A sprung pad presses the door down while a machine bores it. The pad hangs on a chromed rod, 13.9 in diameter, that slides out of the lower end of a tube. I need the guide that closes the tube and steers the rod. Four per machine, 1,200 a year.

The tube's mouth is the datum. The tube is 36 outside and tapped M30 × 1.5 for 15 deep. When the pad is fully out, a 28.3 collar on the rod must come to rest 12 above the mouth, pressed down by a spring with 40 N. The pad's top comes within 28 below the mouth at the end of the stroke.

The rod moves up to 58 mm, up to 200 times an hour, in wood dust, and nobody will oil it. The guide must come out for a spring change, with the tube's outside left unmarked.

Dry running in dust points to acetal on the chromed rod. It needs no oil that would hold the dust, and it takes the collar's landing quietly. The part is turned from bar; thread and bore come off the same lathe, so the rod stays in line with the tube.

The bore is 14 mm, which gives the rod 0.1 mm of play over a length of 16 mm. An M30 × 1.5 thread reaches 12 mm into the tube, and its end face is where the collar lands. A 3 mm relief of 27.7 mm diameter behind the thread lets the rim pull up flat.

The rim is 36 mm across, flush with the tube, and 4 mm thick, so the pad keeps 24 mm of room. Two 3 mm holes in its face take a pin spanner, which leaves the outside smooth.

The model, in CadQuery:

```python
"""Hold down bush."""

import cadquery as cq

EDGE, LEAD = 0.5, 1
BARREL_D = 36
GUIDE_THREAD = 30
GUIDE_L = 12
GUIDE_RIM = 4
GUIDE_RELIEF = (27.7, 3)
SPANNER_HOLES, SPANNER_PIN = [(-10.5, 0), (10.5, 0)], 3  # for a pin spanner
PLUNGER_D = 14

relief_d, relief_l = GUIDE_RELIEF

rim = (
    cq.Workplane("XY", origin=(0, 0, -GUIDE_RIM))
    .circle(BARREL_D / 2)
    .extrude(GUIDE_RIM)
    .edges("%CIRCLE")
    .chamfer(EDGE)
)

relief = cq.Workplane("XY").circle(relief_d / 2).extrude(relief_l)

thread = (
    cq.Workplane("XY", origin=(0, 0, relief_l))
    .circle(GUIDE_THREAD / 2)
    .extrude(GUIDE_L - relief_l)
    .faces(">Z")
    .edges()
    .chamfer(LEAD)
)

result = (
    rim.union(relief)
    .union(thread)
    .faces(">Z")
    .workplane()
    .hole(PLUNGER_D)
    .faces(">Z")
    .edges(cq.selectors.RadiusNthSelector(0))
    .chamfer(EDGE)
    .faces("<Z")
    .workplane()
    .pushPoints(SPANNER_HOLES)
    .hole(SPANNER_PIN, SPANNER_PIN)
)
```
